Two such blades form a drone rotor that turns anticlockwise seen from above, at 3,700 rpm in hover and 6,500 at most. Each swings on a 4.9 mm bush 17 mm from the shaft, in a 4.8 mm space between hub and top plate, of which a shim and a spring washer need 0.8 mm. The hub ends 6.5 mm beyond the pivot, and a central stop 12 mm long and 7.2 mm wide must let the blade fold 136° each way. Lift is 4.9 N in hover and 12 N at full thrust, centred about 121 mm from the pivot; the neighbouring rotor limits the tip to 210 mm from the shaft. Blades meet rain and frost, and 80,000 are needed a year.

A twisted aerofoil in these numbers has to be moulded. Glass-filled nylon gives the stiffness, and the mould parts along the blade's camber surface.

The tip lies 186 mm from the pivot, so the rotor measures 406 mm. The root is 13 × 4 mm with a 5.1 mm eye. At the hub's edge it sees 4.9 × 115 / 34 = 17 MPa in hover and about 41 MPa at full thrust, before rotation relieves the bending. Rotation also pulls on the eye. The blade weighs about 15 g, with its centre of mass some 92 mm from the shaft, so at 6,500 rpm the pull is 0.015 × 0.092 × 681² = 640 N. That is 640 / (7.9 × 4) = 20 MPa across the eye, and about three times as much at the edge of its hole, which makes the eye the weakest spot. The blade needs a fatigue test with this pull and the bending together.

The root stays flat for 24 mm, so that it can fold over the hub, and flares to 18.6 mm only where it is clear of the stop. From there it twists into the aerofoil without a step that would concentrate stress. The chord peaks at 37.7 mm and falls to 10 mm at the tip, while thickness drops from 4 to 1.2 mm.

The model, in CadQuery:

```python
"""Blade CCW."""

import math
import cadquery as cq

BUSH = 5
BLADE_ROOT = 4
CONING = 9
CHORD_STATIONS, FULLNESS = [0, 0.1, 0.3, 0.65, 1], [0, 0.7, 1, 0.65, 0]
EDGE_LAND, EDGE_DRAFT = 0.84, 3  # a blade's edges keep a land
SHANK = [(x, wide, BLADE_ROOT, 0, 0, BLADE_ROOT) for x, wide in ((12, 13), (18, 14.6), (24, 18.6))]  # flat, to fold over the hub; it flares beyond the hub's stop
BLADE = [*SHANK, (30, 23.6, 4, 3, -0.5, 2.8), (36, 28.8, 3.8, 12, -1.6, 1.8), (42, 33.2, 3.5, 19.5, -2.9, 1.2), (50, 37, 3.2, 21, -4), (65, 37.7, 3.1, 19, -4.2),
         (80, 35, 2.9, 16.5, -3.5), (115, 29, 2.4, 12.5, -2), (150, 22.5, 1.9, 10, -1), (174, 17, 1.5, 8.5, -1),
         (186, 10, 1.2, 8, -3)]  # from the pivot: chord, thickness, pitch angle, sweep, and near the shank the thickness of the edges


def slope(degrees):
    return math.tan(math.radians(degrees))


def camber_line(x, chord, thick, pitch, sweep, land=EDGE_LAND):
    """Points from the leading to the trailing edge of a blade section, each with half the thickness there."""
    line, coning = [], CONING * (x / BLADE[-1][0]) ** 2 if x > SHANK[-1][0] else 0
    for along, full in zip(CHORD_STATIONS, FULLNESS):
        y = sweep + chord * (0.5 - along)
        rise = y * slope(pitch) + chord * along * (1 - along) * min(pitch, 10) / 70 + coning
        line.append((cq.Vector(x, y, rise), cq.Vector(0, 0, (land + (thick - land) * full) / 2)))
    return line


def blade_section(row):
    """The outline across a blade; its edges lean in from the camber line."""
    line = camber_line(*row)
    (nose, edge), (tail, _) = line[0], line[-1]
    lean = cq.Vector(0, edge.z * slope(EDGE_DRAFT), 0)
    upper, lower = ([point + half * s + lean * (2 * along - 1) for along, (point, half) in zip(CHORD_STATIONS, line)] for s in (1, -1))
    return cq.Wire.assembleEdges([
        cq.Edge.makeSpline(upper, parameters=CHORD_STATIONS),
        cq.Edge.makeLine(upper[-1], tail),
        cq.Edge.makeLine(tail, lower[-1]),
        cq.Edge.makeSpline(lower[::-1], parameters=[1 - s for s in CHORD_STATIONS[::-1]]),
        cq.Edge.makeLine(lower[0], nose),
        cq.Edge.makeLine(nose, upper[0]),
    ])


sections = [blade_section(row) for row in BLADE]
lug, r = SHANK[0][0], SHANK[0][1] / 2

lug_outline = (
    cq.Sketch()
    .push([((lug + 1 - r) / 2, 0)])
    .rect(lug + 1 + r, 2 * r)
    .reset()
    .vertices("<X")
    .fillet(r - 0.1)
)
root = (
    cq.Workplane("XY")
    .placeSketch(lug_outline)
    .extrude(BLADE_ROOT / 2, taper=EDGE_DRAFT)
    .mirror("XY", union=True)
    .cut(cq.Workplane("YZ", origin=(lug, 0, 0)).rect(4 * r, 4 * r).extrude(5))
)

shank = cq.Workplane(obj=cq.Solid.makeLoft(sections[:len(SHANK)]))
aerofoil = cq.Workplane(obj=cq.Solid.makeLoft(sections)).intersect(
    cq.Workplane("YZ", origin=(SHANK[-1][0], 0, 0)).rect(100, 100).extrude(200)
)  # the aerofoil runs out of the shank with no step

result = (
    root
    .union(shank)
    .union(aerofoil)
    .cut(cq.Workplane("XY").circle(BUSH / 2 + 0.05).extrude(BLADE_ROOT, both=True))
)
```
